- Holds one of the two rear hinges of a vacuum chamber's lid, and stops the lid at 36° open.
- Datum: the hinge axis, 12 mm behind the chamber's rear wall and 6 mm below its rim. The wall is 15 mm aluminium and must stay airtight.
- Pin: 8 mm. Gas springs hold it up on the axis. Under vacuum the lid sinks 1.2 mm and must rest on the rim alone.
- Lid's lug: a tongue 10.8 mm wide, rounded to 9 mm about the axis, with a 1 mm washer on each side. It widens 12 mm above the axis.
- Stop: at 36° the lug's flat heel lies 11 mm below the axis and 3 to 13 mm behind it.
- Load: 50 N by hand at the lid's front, 322 mm away, plus 2 N·m from the springs. That is 9 N·m per hinge.
- Solvent vapour; 200 a year.

The lid has to sink at its hinges, so the pin runs in upright slots. They are 8.1 mm wide and 9.5 high, which lets it drop 1.5 mm where 1.2 is needed. In round holes the rear of the lid would hang on the pins.

- **Material:** milled from 6061 plate and black anodised.
- **Cheeks:** the gap is 13 mm, which leaves 0.2 mm beside tongue and washers. The cheeks are rounded to 9 mm, so the sunk lug still clears them by 1.8 mm.
- **Stop:** the floor between the cheeks lies 11 mm below the axis. The sunk tongue reaches 10.2 mm, so it touches only when the heel lands. The heel brings 9 N·m / 8 mm = 1,130 N, or about 10 MPa on 10 × 10.8 mm. The floor is 6 mm thick.
- **Mounting:** a 10 mm leaf takes two M5 screws below the arm, where a key reaches them from behind.

The model, in CadQuery:

```python
"""Hinge fork. The hinge axis is x, where gas springs and seal hold the pin up; the floor between the cheeks is the lid's stop."""

from math import acos, atan2, cos, hypot, sin
import cadquery as cq

CLEARANCE = {3: 3.4, 4: 4.5, 5: 5.5, 6: 6.6, 8: 9}
COUNTERBORE = {3: 6.5, 4: 8, 5: 10, 6: 11, 8: 15}
LID_GAP = 1.2
HINGE_OUT = 12
HINGE_DOWN = 6
HINGE_W, HINGE_GAP, HINGE_R, HINGE_PIN, HINGE_LEAF, HINGE_SINK = 24, 13, 9, 8, 10, 2
HEEL = 13
HEEL_Z = -11
HEEL_SEAT_T = 6
HINGE_FILLET = 5.5
HINGE_FLOAT, HINGE_SLOT = LID_GAP + 0.3, HINGE_PIN + 0.1  # the pins sink in slots, so that the vacuum lands the lid on the rim all round
FORK_SCREW_Z = (-28, -42)


def tangent(corner, r, turn):
    """Where a line from a corner touches a circle about the origin; turn 1 is the point further anticlockwise."""
    angle = atan2(corner[1], corner[0]) + turn * acos(r / hypot(*corner))
    return r * cos(angle), r * sin(angle)


wall, leaf, low, seat = -HINGE_OUT, HINGE_LEAF - HINGE_OUT, FORK_SCREW_Z[1] - 8, HEEL_Z - HEEL_SEAT_T
heel, top = (HEEL, HEEL_Z), (wall, HINGE_DOWN - 1)

body = (
    cq.Workplane("YZ", origin=(-HINGE_W / 2, 0, 0))
    .moveTo(wall, low)
    .lineTo(leaf, low)
    .lineTo(leaf, seat - HINGE_FILLET)
    .tangentArcPoint((leaf + HINGE_FILLET, seat), relative=False)
    .lineTo(HEEL, seat)
    .lineTo(*heel)
    .lineTo(*tangent(heel, HINGE_R, 1))
    .tangentArcPoint(tangent(top, HINGE_R, -1), relative=False)
    .lineTo(*top)
    .close()
    .extrude(HINGE_W)
)

gap = (
    cq.Workplane("XY")
    .box(HINGE_GAP, HEEL - wall, HINGE_R + 1 - HEEL_Z, centered=(True, False, False))
    .translate((0, wall, HEEL_Z))
)

pin_slot = (
    cq.Workplane("YZ", origin=(-HINGE_W / 2, 0, -HINGE_FLOAT / 2))
    .slot2D(HINGE_PIN + HINGE_FLOAT, HINGE_SLOT, 90)
    .extrude(HINGE_W)
)

result = (
    body.cut(gap)
    .cut(pin_slot)
    .copyWorkplane(cq.Workplane("ZX", origin=(0, leaf, 0)))
    .pushPoints([(z, 0) for z in FORK_SCREW_Z])
    .cboreHole(CLEARANCE[5], COUNTERBORE[5], HINGE_SINK, HINGE_LEAF)
)
```
